- Carries a roughness tester's pickup along a hardened 2.97 mm shaft; 1,500 a year.
- Datum (mm): shaft axis; x rearward from the slide's front face at home; y toward the pickup.
- Travel: -0.7 to 21. Frame stops: x -0.7; x 31.8 above z 6.8 and y 1.1.
- Feed nut, 8 diameter: axis y 7.4, z 12; 2.5 cross pin at x 5.4. Force 3 N, on a stop 60 N.
- Pickup holder: flank at y 2.5. Underside z -4.3 near x 31; it may sag 0.35.
- Holder's leaf spring: seat z -1.185, x 68.3 to 76.3; M1.6 screws at x 70.3, y 5.4 and 9.4.
- Holder's toe: x 60.3 to 62.8, top z 0.8; after 0.2 it needs a stop for 19 N upward.
- Anti-turn spring: seat z 2.5; M1.6 screws at x 74.3, y 4.4 and 8; free beyond y 9.9.
- Switch pin, 1.2: x 65.3, y -0.8.
- Walls: y -2.6, z -6.5.

One piece has to tie nut, shaft, holder and springs together, so I mill it from a brass block. Brass runs on hardened steel without bushes and cuts easily.

The body is 4.6 mm wide, which leaves 0.2 mm to the holder. It is 76.3 mm long and bears only at its ends, on 8 and 15.5 mm of bore; a window frees the shaft between them. With 0.03 mm of play over that length it can tilt only 0.02°. The two bores are honed in line.

A tower 10.8 mm long reaches up to the nut's pin. Its rear face meets the frame's stop after 21 mm, level with the nut.

The side arm at the rear takes the leaf spring below and the anti-turn spring above, where a 0.5 mm step frees the latter. A 1.5 mm thick lip runs 7.5 mm forward over the toe. The toe's 19 N bends it with about 19 × 3.9/3.1 = 24 MPa at the start of its root fillet. A ledge 0.35 mm under the holder catches it when it sags.

The part in OpenSCAD (millimetres):

```openscad
// Slide. Its origin lies in its front face, on the main shaft's axis.

$fn = 96;
eps = 0.01;

END_WALL = 4.5;
MID_WALL = [37, 44];
PICKUP_Z = 8;  // axis of barrel and guide shafts
SHAFT_D = 3;
SHAFT_Y = 7.4;
SHAFT_PLAY = 0.03;
FEED_Z = 20;
OVERRUN = 0.7;
PARKED = 21;
SLIDE_U = END_WALL + OVERRUN;

// slide, which runs on two lugs
ARM_U = 73.5;
SLIDE_W = 4.6;
SLIDE_Z = [-5.8, 6.3];
SLIDE_LUG = 8;
SLIDE_WINDOW = 4.4;
WINDOW_R = 1.6;
SLIDE_L = ARM_U + SLIDE_LUG - SLIDE_U;
TOWER_L = MID_WALL[0] - PARKED - SLIDE_U;
TOWER_TOP = 14.5;  // it reaches up to the feed nut

LINK_PIN_D = 2.5;
SWITCH_PIN_D = 1.2;
SWITCH_PIN_U = 70.5;
SWITCH_PIN_Y = -8.2;
SWITCH_PIN_Z = 2.4;
LEAF_T = 0.3;
LEAF_FREE = 8;

// side arm of the slide, from the shafts' level
ARM_Z = [LEAF_T - (SHAFT_D - SHAFT_PLAY) / 2, SHAFT_D / 2 + 1];
ARM_Y = 4;
UNDER_SCREWS = [[2, -2], [2, 2]];  // from the arm's front edge
OVER_SCREWS = [[6, -3], [6, 0.6]];  // screws of the anti-turn spring
CLAMP_EDGE = 1.9;

// the arm steps down CLAMP_EDGE beyond the outer of these screws, and leaves the anti-turn spring free
PAD_ROOT = OVER_SCREWS[1][1] + CLAMP_EDGE;
PAD_STEP = 0.5;

HOLDER_L = 32.5;
HOLDER_H = 8.6;
HOLDER_U = ARM_U - LEAF_FREE - HOLDER_L;

// on the slide: it holds the empty holder in line with the pickup
LEDGE_U = [HOLDER_U + 1, HOLDER_U + 5];
LEDGE_Y = 1;
LEDGE_GAP = 0.35;
LEDGE_Z = [SLIDE_Z[0], -HOLDER_H / 2 - LEDGE_GAP];

TOE_Z = [-0.8, 0.8];
STOP_GAP = 0.2;
STOP_L = 7.5;
TIGHT = 0.01;
BOND = 0.05;  // a drilled hole is so much larger than what is bonded in it
FINE = 1.6;

arm = SLIDE_L - SLIDE_LUG;
wide = [-SLIDE_W / 2, SLIDE_W / 2];

// A box between two limits on each axis.
module block(x, y, z) {
    translate([x[0], y[0], z[0]])
        cube([x[1] - x[0], y[1] - y[0], z[1] - z[0]]);
}

// A blind hole, down from the origin, that ends in the drill's point.
module drilled(d, depth) {
    rotate_extrude()
        polygon([
            [0, eps],
            [0, -depth - d / 2 / tan(59)],
            [d / 2, -depth],
            [d / 2, eps]
        ]);
}

// The slide's side arm, with the stop that reaches forward over the holder's toe.
module arm_section() {
    stop = TOE_Z[1] + STOP_GAP;
    offset(r = -WINDOW_R) offset(delta = WINDOW_R)
        polygon([
            [arm, ARM_Z[0]],
            [SLIDE_L, ARM_Z[0]],
            [SLIDE_L, ARM_Z[1]],
            [arm - STOP_L, ARM_Z[1]],
            [arm - STOP_L, stop],
            [arm, stop]
        ]);
}

module window_section() {
    translate([SLIDE_LUG, -SLIDE_WINDOW / 2])
        offset(r = WINDOW_R) offset(delta = -WINDOW_R)
            square([arm - STOP_L - SLIDE_LUG, SLIDE_WINDOW]);
}

module slide() {
    difference() {
        union() {
            block([0, SLIDE_L], wide, SLIDE_Z);
            block([0, TOWER_L], wide, [0, TOWER_TOP]);
            translate([0, SHAFT_Y + ARM_Y, 0])
                rotate([90, 0, 0])
                    linear_extrude(SHAFT_Y + ARM_Y)
                        arm_section();
            block([LEDGE_U[0] - SLIDE_U, LEDGE_U[1] - SLIDE_U], [0, SHAFT_Y + LEDGE_Y], LEDGE_Z);
        }

        // step for the anti-turn spring
        block([arm - STOP_L - eps, SLIDE_L + eps],
              [SHAFT_Y + PAD_ROOT, SHAFT_Y + ARM_Y + eps],
              [ARM_Z[1] - PAD_STEP, ARM_Z[1] + eps]);

        // window between the lugs
        rotate([90, 0, 0])
            linear_extrude(SLIDE_W + 2 * eps, center = true)
                window_section();

        // main shaft
        translate([-eps, 0, 0])
            rotate([0, 90, 0])
                cylinder(d = SHAFT_D, h = SLIDE_L + 2 * eps);

        // press fit of an ISO 2338 m6 pin
        translate([TOWER_L / 2, 0, FEED_Z - PICKUP_Z])
            rotate([90, 0, 0])
                cylinder(d = LINK_PIN_D - 2 * TIGHT, h = SLIDE_W + 2 * eps, center = true);

        // switch pin
        translate([SWITCH_PIN_U - SLIDE_U, SWITCH_PIN_Y + SHAFT_Y, SLIDE_Z[1]])
            drilled(SWITCH_PIN_D + BOND, SLIDE_Z[1] - SWITCH_PIN_Z);

        for (p = concat(UNDER_SCREWS, OVER_SCREWS))
            translate([arm + p[0], SHAFT_Y + p[1], ARM_Z[0] - eps])
                cylinder(d = FINE, h = ARM_Z[1] - ARM_Z[0] + 2 * eps);
    }
}

slide();
```
